- Holds the pointer of a scale's dial on its spindle, and is the bright centre that the user sees through the lens.
- The spindle ends in an M3 × 0.5 thread above a 4 mm shoulder. The pointer, 1 mm thick with a 24 mm round boss and a 3.1 mm hole, lies on that shoulder.
- Above the pointer the spindle stands out 3.2 mm; the thread starts 0.3 mm above the pointer's face, over a 2.3 mm neck.
- The pointer is set to zero by hand at assembly and must then not slip.
- Lens: 6.5 mm above the pointer's face, coming down by up to 1.4 mm under load.
- The spindle turns with a force of under 1 N at its pinion, so the part must not put it out of balance.
- Dry, behind glass-clear plastic. 20,000 a year.

A round nut does both jobs: it clamps the pointer against the shoulder, and it is in balance at any angle. I turn it from brass bar, which cuts cleanly at this size, and chrome it for the bright centre.

It is 3.2 mm high, flush with the spindle's end. With the first 0.3 mm free of thread, 2.9 mm engage, nearly six turns of 0.5 mm pitch. That is plenty for finger-tight clamping, and because the spindle is necked below its thread, the nut presses on the pointer before it can jam.

The diameter of 13 mm gives the fingers something to hold and the pointer's thin boss a broad face to lie against. The clamping itself passes through the narrow ring between the pointer's 3.1 mm hole and the edge of the 4 mm shoulder. The top edge is rounded by 1.7 mm. Under the lens 3.3 mm remain, and 1.9 mm when the lens is at its lowest.

CAD program (CadQuery, mm):

```python
"""Hub. Knurled nut that clamps the pointer on the spindle's shoulder."""

import cadquery as cq

HUB_D = 13
HUB_H = 3.2
HUB_R = 1.7
HUB_THREAD = 3

result = (
    cq.Workplane("XY")
    .circle(HUB_D / 2)
    .circle(HUB_THREAD / 2)
    .extrude(HUB_H)
    .faces(">Z")
    .edges(cq.selectors.RadiusNthSelector(-1))
    .fillet(HUB_R)
)
```
